The autopilot of a small drone must come out forwards through the nose opening for service. It needs a carrier that slides in over the battery. Take as datum the middle of the carrier's underside, in the plane of the two screw bosses that stop it; aft is positive, in mm.

- Bosses for 2.2 mm tapping screws, driven from the front: 22 to each side, 2.6 below the underside.
- Guides: two pairs, at 23 to 31 and 61 to 69 aft; 44.4 between their side walls, 1.4 high.
- Autopilot board: 38 wide, from 19 to 62 aft, on four silicone dampers on a 30.5 square centred 44 aft. The dampers snap into 3.2 holes and grip a 1 mm plate.
- Rotors shake the body at up to 217 Hz.
- It is pulled out by hand.
- 100 are needed a year.

The dampers fix the plate at 1 mm, and the guides fix its width at about 44 mm. That leaves length, stiffness and the front end to me.

I stop the plate 67 mm aft of the bosses, well inside the rear guides, and round its back corners to 3 mm so that it finds them. A window of 22 × 30 mm between the damper holes takes out weight where nothing is carried.

The front needs more than 1 mm. Two round ears, 5.2 mm across and 2 mm thick, hang below the plate to meet the screw bosses. A 2 mm upright lip joins them; it stiffens the front edge and is what the fingers pull. With the screws in, the ears hold the carrier fore and aft. By themselves the guides hold it up and down only loosely: a 1 mm plate in a 1.4 mm slot has 0.4 mm of play. Within that play it is a 67 mm tongue held at its front, which in PA12 (1650 MPa, 1 g/cm³) swings at about 46 Hz bare and lower with the autopilot on, so the rotors would make it rattle. Each long edge therefore gets a strip of soft adhesive felt on top, 3 mm wide and 0.8 mm thick, from 20 mm aft to the back edge, trimmed to the round corner. The guides squeeze it to 0.4 mm, which fills the play and presses the plate down in both pairs. The strip's last 3 mm are shaved to a wedge, so that the guides press the felt down as the carrier slides in, and don't peel it off. Felt that has packed flat is replaced at service.

A flat plate could be cut from sheet, but the ears and lip would then be separate pieces. Sintered in PA12, it is one.

The model, in CadQuery:

```python
"""Electronics tray. The origin is in the middle of its underside, 9 mm aft of the plane of the screw bosses; y runs aft, z up.
SHELF_W and the screws' heights count from the battery's underside."""

import cadquery as cq

SHELF_W, SHELF_WIDTH, SHELF_V, SHELF_T = 41.6, 44, (-11, 58), 1  # the electronics tray is a drawer, which comes out through the nose opening
SHELF_SCREWS, SHELF_EAR_D, SHELF_EAR_T = [(-22, 39), (22, 39)], 5.2, 2  # (across, up)
BOARD_HOLES = 30.5
AUTOPILOT_V = 35
TAP_CLEAR = 2.5

plate = (
    cq.Workplane("XY")
    .box(SHELF_WIDTH, SHELF_V[1] - SHELF_V[0], SHELF_T, centered=(True, False, False))
    .translate((0, SHELF_V[0], 0))
    .edges("|Z and >Y")
    .fillet(3)
)
autopilot = cq.Workplane("XY", origin=(0, AUTOPILOT_V, 0))
opening = autopilot.rect(22, 30).extrude(SHELF_T).edges("|Z").fillet(4)
board_holes = autopilot.rarray(BOARD_HOLES, BOARD_HOLES, 2, 2).circle(1.6).extrude(SHELF_T)
plate = plate.cut(opening).cut(board_holes)  # felt strips, 3 wide and 0.8 thick, are stuck along the top of its long edges and take up the guides' play

# the ears, and a lip between them to pull it by
front = cq.Workplane("XZ", origin=(0, SHELF_V[0], 0))
lip = front.center(0, SHELF_T + 1).rect(SHELF_WIDTH - 4, 3).extrude(-SHELF_EAR_T)
screws = [(u, w - SHELF_W) for u, w in SHELF_SCREWS]
ear_height = SHELF_W + SHELF_T - SHELF_SCREWS[0][1]
ears = (
    front.pushPoints(screws)
    .circle(SHELF_EAR_D / 2)
    .extrude(-SHELF_EAR_T)
    .union(
        front.pushPoints([(u, w + ear_height / 2) for u, w in screws])
        .rect(SHELF_EAR_D, ear_height)
        .extrude(-SHELF_EAR_T)
    )
    .cut(front.pushPoints(screws).circle(TAP_CLEAR / 2).extrude(-SHELF_EAR_T))
)

result = plate.union(lip).union(ears)
```
